The head of a sewing machine stands on rubber rings on a plywood table 40 mm thick. Two steel pins, one at each side, keep its front in place. This block holds one pin to the table.

Interfaces, from the table's top and the head's side wall:
- pin axis 28 mm above the table, square to the wall;
- pin 11.96 mm in diameter, its head 18 mm across and seated 28 mm from the wall;
- at least 3 mm of air between block and wall, since the head moves on its rubber.

The pin must not work out, yet must come out for service. The feed's jerks reach 620 N front to rear, shared by two blocks, and reverse at every stitch. A plate hangs 97 mm above the table there. Under it, a bar along the wall reaches 12 mm out, with its underside 53 mm above the table. The side towards the head can't be reached. Quantity: 600 a year.

Each block sees 310 N, 28 mm above the table, which tips it front to rear with 8.7 N·m. It needs a solid bore for the pin and a broad foot.

I mill an L from mild steel in three set-ups. The upright is 24 mm thick, 36 mm wide and 44 mm high. It fills the way from the pin's head to about 4 mm from the wall. Its 12 mm bore is reamed right through.

An M6 thread enters from the side at the height of the bore, so a set screw locks the pin and lets it go again.

The foot is 6 mm thick and reaches 24 mm outward, away from the head, where a short driver fits under the plate. Two countersunk holes for 5 mm wood screws stand 20 mm apart. Tipping pulls the more loaded screw with about 290 N. The inside corner has a radius of 5.5 mm, which a 10 mm cutter can follow. The block is blackened.

The model, in build123d:

```python
"""Hinge block. It stands on the table's top, z = 0; x runs outward from its face towards the head, about 4 mm off the head's side wall."""

from itertools import product as combinations
from build123d import *

X, Y, Z = Vector(1, 0, 0), Vector(0, 1, 0), Vector(0, 0, 1)
CUT = Mode.SUBTRACT


def grid(xs, ys, zs):
    """Every point with one of these x, y and z."""
    return [Vector(p) for p in combinations(*[v if isinstance(v, (list, tuple)) else [v] for v in (xs, ys, zs)])]


def both(half, middle=0):
    return [middle - half, middle + half]


PITCH = {3: 0.5, 4: 0.7, 5: 0.8, 6: 1, 8: 1.25, 12: 1.75, 14: 2, 16: 1}
CLEAR = {3: 3.4, 4: 4.5, 5: 5.5, 6: 6.6, 8: 9}
SINK_HEAD = 2.24  # ISO 10642: head diameter over thread diameter
TABLE_TOP = 800
SEWING_HEIGHT = 900
TABLE_Z = TABLE_TOP - SEWING_HEIGHT
HINGE_Z = -72
HINGE_PIN = 12
HINGE_FOOT = 6
HINGE_HOLES, HINGE_LOCK = grid(38, both(10), HINGE_FOOT), Vector(12, 0, HINGE_Z - TABLE_Z)


def sketch_plane(axis, at):
    """The plane square to an axis: its sketch is in (y, z), (x, z) or (x, y)."""
    return Plane.YZ.offset(at) if axis == X else Plane.XZ.offset(-at) if axis == Y else Plane.XY.offset(at)


def outline(points):
    """A polygon; a third number at a corner is its radius."""
    if sum(a[0] * b[1] - b[0] * a[1] for a, b in zip(points, [*points[1:], points[0]])) < 0:
        points = points[::-1]
    with BuildSketch() as sketch:
        Polygon(*[p[:2] for p in points], align=None)
        for u, v, *radius in points:
            if radius and radius[0]:
                fillet(sketch.vertices().sort_by_distance((u, v, 0))[0], radius[0])
    return sketch.sketch


def slab(sketch, axis, start, end, mode=Mode.ADD):
    extrude(sketch_plane(axis, start) * sketch, amount=end - start, dir=axis, mode=mode)


def hole(kind, d, spots, way, depth, blind=False):
    """Holes from the spots along way. kind: drill, ream, bore, flat (a counterbore), tap or fine (d is the thread), sink (d is the countersunk screw) or lead (a chamfer at a hole's mouth)."""
    r = (CLEAR[d] if kind == "sink" else d) / 2
    mouth = [(SINK_HEAD * d / 2, 0), (r, SINK_HEAD * d / 2 - r)] if kind == "sink" else [(r + depth * (kind == "lead"), 0)]
    floor = [(0, depth)]
    if blind:
        pilot, beyond = (r - PITCH[d] / 2, 2 * PITCH[d]) if kind == "tap" else (r, 0)
        floor = [(pilot, depth), (pilot, depth + beyond)] * (beyond > 0) + [(0, depth + beyond + 0.6 * pilot)]
    cutter = Solid.revolve(Face(Wire.make_polygon([(u, 0, v) for u, v in [(0, 0), *mouth, (r, depth), *floor]])), 360, Axis.Z)
    with Locations(*[Plane(spot, z_dir=way).location for spot in (spots if isinstance(spots, list) else [spots])]):
        add(cutter, mode=CUT)


with BuildPart() as hinge:
    slab(outline([(0, 0), (48, 0), (48, HINGE_FOOT), (24, HINGE_FOOT, 5.5), (24, 44), (0, 44)]), Y, -18, 18)
    hole("ream", HINGE_PIN, Vector(0, 0, HINGE_LOCK.Z), X, 24)
    hole("tap", 6, HINGE_LOCK - Y * 18, Y, 14)
    hole("sink", 5, HINGE_HOLES, -Z, HINGE_FOOT)

result = hinge.part
```
